The rear end of a maritime camera quadcopter's body comes off at every battery change. Design that end piece. Distances run aft from the rear face of a rubber band round the body.

- At the band the body is an oval about 204 mm wide and 220 high; the piece continues its lines and closes them to a tip.
- A ring frame inside has its outer face 3.5 mm below the body's outer line. It carries foam tape, and M3 inserts whose heads stand 1.8 mm high.
- Three inserts sit 10 mm aft: at the top, and 160 degrees to each side of it.
- Clear a satellite receiver, 50 mm across, that reaches 75 mm aft with its top 30 mm below the oval's top, and a battery tray 115 mm wide that reaches 34 mm aft, its underside 39 mm above the oval's lowest point. The tray's grip, 100 mm wide, stands 37 mm aft, and its trigger 51 mm aft.
- It must pass satellite signals, and bear salt, sun and rough hands.
- 200 a year.

The piece is a light cover with no structural load, but it is handled daily and stands in the sun. ASA bears sunlight and lets the receiver's signals through. At 200 a year I thermoform it over one tool: the shape narrows steadily from mouth to tip, so it draws and releases in one direction.

The wall is 1.5 mm. With the ring 3.5 mm below the outer line and insert heads 1.8 mm high, 1.7 mm is left for the skin, so it rests on the heads and they, not the hand, set the tape's squeeze.

The tip lies about 200 mm aft of the mouth, and the teardrop clears the receiver and, by less than 2 mm, the lower corners of the battery tray. The edge stops 0.8 mm short of the band, so that it seats on the heads without rubbing the rubber. Three holes of 3.4 mm, drilled square to the skin in a jig after forming, take M3 screws.

The model, in CadQuery:

```python
"""Tail cone. x points forward and z up; the rear face of the rubber band lies at x = -195."""

import math
import cadquery as cq

CLEAR = {2: 2.2, 2.5: 2.7, 3: 3.4, 4: 4.5}  # clearance holes
TAIL_TIP, NOSE_TIP = (-396, 170), (206, 184)
SPINE = [TAIL_TIP, (-384, 202), (-357, 232), (-328, 254), (-290, 268), (-237, 278), (-180, 283), (-90, 286), (0, 286), (70, 281), (115, 270), (157, 252), (185, 233), (200, 211), NOSE_TIP]
KEEL = [TAIL_TIP, (-387, 150), (-357, 136), (-299, 110), (-237, 82), (-183, 57), (-131, 40), (-80, 32), (-25, 33), (20, 39), (52, 46), (74, 54), (86, 67), (93, 86), (100, 103), (112, 116), (130, 121), (155, 124), (178, 128), (194, 138), (203, 158), NOSE_TIP]
FLANK = [(TAIL_TIP[0], 0), (-384, 27), (-357, 46), (-292, 76), (-237, 93), (-183, 104), (-130, 110), (-70, 112), (0, 110), (66, 103), (120, 90), (160, 72), (190, 45), (NOSE_TIP[0], 0)]
WATERLINE = [TAIL_TIP, (-357, 183), (-299, 187), (-237, 180), (-183, 170), (-80, 159), (0, 160), (66, 165), (130, 175), NOSE_TIP]  # where it is widest
SKIN = 1.5
BAND_AFT = -195
SEAM_GAP = 0.8
TAIL_SCREW_X = BAND_AFT - 10
TAIL_SCREW_ANGLES = (-160, 0, 160)  # three captive thumb screws open the battery bay
LINES = {}


def fair_line(points, turn):
    """Close points and directions along a spline. turn: 1 or -1 if it leaves the tail tip upward or downward, else 0."""
    curve = cq.Edge.makeSpline([cq.Vector(*p) for p in points], tangents=[cq.Vector(0, turn), cq.Vector(0, -turn)] if turn else None, scale=False)
    return [(curve.positionAt(k / 800), curve.tangentAt(k / 800)) for k in range(801)]


def inset_line(points, turn, inset):
    key = (tuple(points), turn, inset)
    if key not in LINES:
        LINES[key] = [(p.x + turn * inset * t.y, p.y - turn * inset * t.x) for p, t in fair_line(points, turn)]
    return LINES[key]


def along(points, x, turn=0, inset=0):
    """The value of a fair line at x."""
    line = inset_line(points, turn, inset)
    k = next((k for k in range(1, len(line)) if line[k][0] >= x), len(line) - 1)
    (x0, v0), (x1, v1) = line[k - 1], line[k]
    return v0 + (v1 - v0) * (x - x0) / (x1 - x0)


def skin_point(x, angle, inset=0):
    """A point of the fuselage's oval section, angle degrees from the spine toward the left."""
    top, low, half = along(SPINE, x, 1, inset), along(KEEL, x, -1, inset), along(FLANK, x, 1, inset)
    sin, cos, middle = math.sin(math.radians(angle)), math.cos(math.radians(angle)), (top + low) / 2
    return cq.Vector(x, half * sin, middle + (top - middle) * cos + (along(WATERLINE, x) - middle) * sin ** 2)


def on_skin(x, angle, depth=0):
    """A plane on the skin, or depth under it, with z pointing out."""
    normal = (skin_point(x + 1, angle) - skin_point(x - 1, angle)).cross(skin_point(x, angle + 1) - skin_point(x, angle - 1)).normalized()
    return cq.Plane(origin=skin_point(x, angle) - normal * depth, normal=normal)


def skin(aft, fore, inset=0):
    """The solid fuselage between two stations, inset under its skin."""
    aft, fore = max(aft, TAIL_TIP[0] + inset + 0.2), min(fore, NOSE_TIP[0] - inset - 0.1)
    xs = [aft, *(x for x, _ in inset_line(KEEL, -1, inset) if aft + 0.02 < x < fore - 0.02), fore]
    count = min(max(len(xs) // 6, 3), 32)
    stations = [xs[round(k * (len(xs) - 1) / count)] for k in range(count + 1)]
    sections = [cq.Edge.makeSpline([skin_point(x, 180 + 22.5 * k, inset) for k in range(16)], periodic=True, parameters=list(range(17))) for x in stations]
    return cq.Workplane(obj=cq.Solid.makeLoft([cq.Wire.assembleEdges([section]) for section in sections]))


TAIL_SCREWS = [(TAIL_SCREW_X, angle) for angle in TAIL_SCREW_ANGLES]


def through_skin(body, screws, d, depth):
    """Holes square to the skin, down to that depth under it."""
    for screw in screws:
        body = body.cut(cq.Workplane(on_skin(*screw, -1)).circle(d / 2).extrude(-(depth + 1)))
    return body


cone = skin(TAIL_TIP[0], BAND_AFT - SEAM_GAP).cut(skin(TAIL_TIP[0], BAND_AFT + 4, SKIN))
cone = through_skin(cone, TAIL_SCREWS, CLEAR[3], 2 * SKIN)

result = cone
```
